- Fixed stop in the side wall of a small air slide; a rubber pad on the moving part runs against it at the end of each outward stroke.
- Datum: recess centre (x, rearward), outer wall face (y, inward), base (z), mm.
- Recess: 8.0 wide, 4.5 deep, from z 0 to 16.5, upper corners R2. Above z 9 it is open through the 5.3 wall to a channel.
- M2.5 thread in the recess floor at z 4.
- Pad: 5.2 across, axis at y 10, z 12.5. It travels forward and must stop at x 0.
- Channel floor at z 8; the slide passes above z 17, and a ball cage at y 6.5 above z 16.8.
- Peak blow 300 N, forward.
- The setter moves the stop between three such recesses and wants to see the pad touch it.
- 2,000 a year.

The blow acts well inside the wall, so the part is a plate that fills the recess, with a lug reaching in to y 13, past the whole pad. The plate is 7.9 mm wide; with 0.05 mm a side the recess flanks take the 300 N. The blow acts 7.75 mm inboard of the flanks' mid-depth, so it also tips the plate about its rear edge, by 300 x 7.75 = 2,325 N mm. One sunk M2.5 screw, 3.95 mm from that edge, holds against this with about 590 N. Of class 10.9 and tightened to 0.75 N m, it clamps with about 1,500 N and the plate stays seated; the setter must tighten it to that torque at each move.

The lug fills the front half of the width, so its rear face lies at x 0. Above z 9.7 the rear half is cut away, which leaves a slot through which the setter sees the pad land.

The lug is about 4 mm thick and 6.75 mm high. Bending where it leaves the plate is 300 x 5.5 = 1,650 N mm, or about 100 MPa. Aged 17-4PH carries that easily and resists wear from repeated blows and refitting. It is milled from bar, with rounded corners that clear those of the recess.

The model, in CadQuery:

```python
"""Stop insert."""

import cadquery as cq

SCREW_HOLE = 2.7
HEAD_DEPTH = 2.6
INSERT_W, INSERT_H, INSERT_R, INSERT_CORNER, INSERT_PLAY = 8, 16.5, 2, 2.5, 0.1
INSERT_SCREW_Z, INSERT_SEAT, SIGHT_Z = 4, 5.5, 9.7
INSERT_T = 4.5
LUG_REACH = 13

stop = True

w, h = INSERT_W - INSERT_PLAY, INSERT_H - INSERT_PLAY / 2
body = (
    cq.Workplane("XZ")
    .rect(w, h, centered=(True, False))
    .extrude(-INSERT_T)
    .edges("|Y and >Z")
    .fillet(INSERT_CORNER)
)
if stop:
    sight = (
        cq.Workplane("XZ", origin=(0, 0, SIGHT_Z))
        .rect(w, h, centered=False)
        .extrude(-INSERT_T)
        .edges("|Y")
        .fillet(INSERT_R)
    )
    lug = (
        cq.Workplane("XZ", origin=(-w / 2, 0, SIGHT_Z))
        .rect(w / 2, h - SIGHT_Z, centered=False)
        .extrude(-LUG_REACH)
        .edges("<X and >Z")
        .fillet(INSERT_CORNER)
        .edges("<X and <Z")
        .fillet(INSERT_R)
    )
    body = body.cut(sight).union(lug)

result = (
    body.copyWorkplane(cq.Workplane("XZ"))
    .pushPoints([(0, INSERT_SCREW_Z)])
    .cboreHole(SCREW_HOLE, INSERT_SEAT, HEAD_DEPTH)
)
```
